- Body of a press actuator, joining mounting flange to load cell; 300 a year, indoors, oil mist.
- Datum: front face, on the axis. The cell meets the rear at 399 mm.
- Each end: four M8 screws at ±26 x ±23.5.
- Front: flange spigot 55.92 x 5.5; pressed bush 56.07, from 6 to 58.
- Behind it, a carrier slides on 54 mm bands.
- Rear: cell register 57.92 x 2.5; 4 mm dowel 33.3 towards the motor.
- Opposite side: key plate 40 x 34 x 5 at 25.5, flush at 37.5 from the axis; tongue 30 x 8 at 27.5; four M3 at ±15 x ±10; nipple 10 up.
- Same side, 31 out: M10 x 1 plug at 247, switch at 310 with M2 at 299, its case on M2 at 270.5 and 360.5, ±4. Lead channel over the last 24, under a strip 16 x 2 on two M2 at 385, ±4.5.
- Motor side: tie mounts, M3, at 113 and 233.
- Load: 10 kN tension, 8.8 N m at the key.
- Thickness limit 65.

The body must carry 10 kN between two bolted ends and keep bush, carrier bore and load cell in line. One piece of C45 hollow bar does this without a joint; at 300 a year a casting pattern wouldn't pay.

The middle is turned to 64 mm around the 54 mm bore. That leaves 927 mm², about 870 at the switch's window, where 10 kN gives 12 MPa. The M8 screws lie 35 mm from the axis, outside this tube, so the ends stay as 75 x 65 mm blocks. Their corners are turned to 88 mm, which allows a smaller bar than square corners would. Cones of 4.5 mm lead from blocks to tube.

The bush seat is 56 H7 and ends at a shoulder. The bore is honed to H8 for the sliding bands. At the rear, a 58 H7 register centres the load cell.

The key's pocket has 0.2 mm of room all round, so the key can line up on its groove before its screws are tightened. One flat at 31 mm seats plug, switch and case.

CAD program (CadQuery, mm):

```python
"""Housing."""

import math
import cadquery as cq

PITCH = {2: 0.4, 2.5: 0.45, 3: 0.5, 4: 0.7, 5: 0.8, 6: 1, 8: 1.25}
TAP_DRILL = {2: 1.6, 2.5: 2.05, 3: 2.5, 4: 3.3, 5: 4.2, 6: 5, 8: 6.8}
POINT = 140  # carbide drills
LEAD_IN = 0.5
RAM_OUT = 12
THICK = 65
BLOCK_W = 75
BOLTS = [(x, y) for x in (-26, 26) for y in (-23.5, 23.5)]  # M8, at both ends of the housing
BOLT_TAP = 14
DOWEL_D = 4
DOWEL_DEPTH = 5.5
DOWEL_X = 33.3
PIN_PLAY = 0.1
FLANGE_T = 17
HOUSING_X, HOUSING_L = FLANGE_T, 399
NOSE_L, REAR_L = 55, 24
CORNER_D, TUBE_D, CONE = 88, 64, 4.5
BORE_D = 54
BUSH_D, BUSH_SEAT_L = 56, 58
REGISTER_D = 58
REGISTER_DEPTH = 3
FLAT_R, FLAT_FROM = 31, 255  # the flat under the plug and the sensor housing
PLUG_X = 264
PLUG_M = 10
TIE_X = (130, 250)
TIE_FLAT_R, TIE_FLAT_L = 31.5, 14
KEY_X = 42.5
KEY_L = 40
KEY_W = 34
KEY_T = 5
KEY_SEAT_R = BLOCK_W / 2 - KEY_T
KEY_ROOM, KEY_POCKET_R, KEY_SLOT_W = 0.2, 4.2, 8.05  # the key lines up on the ram's groove before its screws are tightened
KEY_SCREWS = [(x, y) for x in (-15, 15) for y in (-10, 10)]
TONGUE_L = 30
TONGUE_X = 2  # off the plate's middle, so that the key goes in one way only
NIPPLE_UP = 10
GREASE_CUP_D = 6
RAM_NOSE = 25
RAM_X = -RAM_NOSE - RAM_OUT
RAM_L = 328
CARRIER_SOCKET_L = 21
CARRIER_X = RAM_X + RAM_L - CARRIER_SOCKET_L
MAGNET_Z = 45
CELL_X = HOUSING_X + HOUSING_L
DUCT_X = CELL_X - REAR_L
DUCT_W, DUCT_T, DUCT_ROOM, DUCT_TAP = 16, 2, 0.25, 5
CHANNEL_W, CHANNEL_R = 5, 32.5
DUCT_SEAT_R = BLOCK_W / 2 - DUCT_T
DUCT_SCREWS = [(402, 4.5), (402, -4.5), (478, -4.5), (514, -4.5)]
SENSOR_CASE_X = 284
SENSOR_CASE_SCREWS = [(x, y) for x in (3.5, 93.5) for y in (-4, 4)]
SENSOR_X = CARRIER_X + RAM_OUT + MAGNET_Z  # over the magnet when the ram is home
SENSOR_WINDOW_D = 10  # lets about 19 mT of the magnet's field through the wall
WINDOW_SEAT_D, WINDOW_SEAT = 12, 2.6  # a rubber disc shuts it, squeezed by the switch and its housing
SENSOR_TAB = 11


def front(z):
    return cq.Workplane(cq.Plane(origin=(0, 0, z), xDir=(1, 0, 0), normal=(0, 0, -1)))


def back(z):
    return cq.Workplane("XY", origin=(0, 0, z))


def key_side(r):
    return cq.Workplane(cq.Plane(origin=(-r, 0, 0), xDir=(0, 0, 1), normal=(-1, 0, 0)))


def motor_side(r):
    return cq.Workplane(cq.Plane(origin=(r, 0, 0), xDir=(0, 0, 1), normal=(1, 0, 0)))


def turned(points):
    """A turned solid through (diameter, z) points."""
    return cq.Workplane("XZ").polyline([(d / 2, z) for d, z in points]).close().revolve(360, (0, 0, 0), (0, 1, 0))


def point_of(d):
    return d / 2 / math.tan(math.radians(POINT / 2))


def bored(plane, points, d, depth):
    """Flat-bottomed or through holes, down from the plane."""
    return plane.pushPoints(points).circle(d / 2).extrude(-depth)


def placed(plane, points, tool):
    shape = tool.val()
    return plane.pushPoints(points).eachpoint(lambda loc: shape.moved(loc), True)


def drill_depth(m, depth):
    return depth + 2 * PITCH[m]


def tapped(m, depth):
    core, deep = TAP_DRILL[m], drill_depth(m, depth)
    return turned([(0, 0), (m, 0), (m, -depth), (core, -depth), (core, -deep), (0, -deep - point_of(core))])


def reamed(d, depth):
    core, deep = round(d - 0.2, 1), depth + 0.6
    return turned([(0, 0), (d + 0.6, 0), (d, -0.3), (d, -depth), (core, -depth), (core, -deep), (0, -deep - point_of(core))])


def duct_groove(length, channel_l):
    """The strip's seat and the channel under it, along Z from 0."""
    seat = key_side(DUCT_SEAT_R).rect(length, DUCT_W + 2 * DUCT_ROOM, centered=(False, True)).extrude(DUCT_T)
    channel = key_side(CHANNEL_R).rect(channel_l, CHANNEL_W, centered=(False, True)).extrude(DUCT_SEAT_R - CHANNEL_R)
    return seat.union(channel)


rear, cone_d = HOUSING_L - REAR_L, TUBE_D + 2 * CONE
outside = [(CORNER_D - 2 * LEAD_IN, 0), (CORNER_D, LEAD_IN), (CORNER_D, NOSE_L - LEAD_IN), (CORNER_D - 2 * LEAD_IN, NOSE_L), (cone_d, NOSE_L), (TUBE_D, NOSE_L + CONE),
           (TUBE_D, rear - CONE), (cone_d, rear), (CORNER_D - 2 * LEAD_IN, rear), (CORNER_D, rear + LEAD_IN), (CORNER_D, HOUSING_L - LEAD_IN), (CORNER_D - 2 * LEAD_IN, HOUSING_L)]
floor = HOUSING_L - REGISTER_DEPTH
inside = [(REGISTER_D + 2 * LEAD_IN, HOUSING_L), (REGISTER_D, HOUSING_L - LEAD_IN), (REGISTER_D, floor), (BORE_D + 2, floor), (BORE_D, floor - 2),
          (BORE_D, BUSH_SEAT_L), (BUSH_D, BUSH_SEAT_L), (BUSH_D, LEAD_IN), (BUSH_D + 2 * LEAD_IN, 0)]
key_z, sensor_z = KEY_X - HOUSING_X, SENSOR_X - HOUSING_X

housing = turned(outside + inside).intersect(
    cq.Workplane("XY").box(BLOCK_W, THICK, HOUSING_L, centered=(True, True, False))
)
bolt_hole = tapped(8, BOLT_TAP)
housing = (
    housing
    .cut(placed(front(0), BOLTS, bolt_hole))
    .cut(placed(back(HOUSING_L), BOLTS, bolt_hole))
    .cut(placed(back(HOUSING_L), [(DOWEL_X, 0)], reamed(DOWEL_D + PIN_PLAY, DOWEL_DEPTH)))
)

# the key's pocket, slot and screws
pocket = (
    key_side(KEY_SEAT_R)
    .center(key_z, 0)
    .rect(KEY_L + 2 * KEY_ROOM, KEY_W + 2 * KEY_ROOM)
    .extrude(BLOCK_W / 2 - KEY_SEAT_R)
    .edges("|X")
    .fillet(KEY_POCKET_R)
)
slot = (
    key_side(KEY_SEAT_R)
    .center(key_z + TONGUE_X, 0)
    .slot2D(TONGUE_L + 2 * KEY_ROOM, KEY_SLOT_W)
    .extrude(-KEY_SEAT_R / 2)
)
housing = (
    housing
    .cut(pocket)
    .cut(slot)
    .cut(bored(key_side(KEY_SEAT_R), [(key_z + x, y) for x, y in KEY_SCREWS], 3, KEY_SEAT_R / 2))
    .cut(bored(key_side(KEY_SEAT_R), [(key_z, NIPPLE_UP)], GREASE_CUP_D, KEY_SEAT_R / 2))
)

# the flat with the grease port, the home switch's window and their screws
flat = (
    key_side(FLAT_R)
    .center(FLAT_FROM - HOUSING_X, 0)
    .rect(DUCT_X - FLAT_FROM, THICK, centered=(False, True))
    .extrude(BLOCK_W / 2 - FLAT_R)
)
sensor_screws = [(sensor_z - SENSOR_TAB, 0), *[(SENSOR_CASE_X - HOUSING_X + x, y) for x, y in SENSOR_CASE_SCREWS]]
duct_screws = [(x - HOUSING_X, y) for x, y in DUCT_SCREWS if x < CELL_X]
housing = (
    housing
    .cut(flat)
    .cut(bored(key_side(FLAT_R), [(PLUG_X - HOUSING_X, 0)], PLUG_M, FLAT_R / 2))
    .cut(bored(key_side(FLAT_R), [(sensor_z, 0)], SENSOR_WINDOW_D, FLAT_R / 2))
    .cut(bored(key_side(FLAT_R), [(sensor_z, 0)], WINDOW_SEAT_D, WINDOW_SEAT))
    .cut(bored(key_side(FLAT_R), sensor_screws, 2, FLAT_R / 2))
    .cut(duct_groove(REAR_L, REAR_L).translate((0, 0, rear)))
    .cut(placed(key_side(DUCT_SEAT_R), duct_screws, tapped(2, DUCT_TAP)))
)

# seats of the tie mounts
ties = [(x - HOUSING_X, 0) for x in TIE_X]
housing = (
    housing
    .cut(motor_side(TIE_FLAT_R).pushPoints(ties).rect(TIE_FLAT_L, TUBE_D / 2).extrude(TUBE_D / 2 - TIE_FLAT_R + 1))
    .cut(bored(motor_side(TIE_FLAT_R), ties, 3, TIE_FLAT_R / 2))
)

result = housing
```
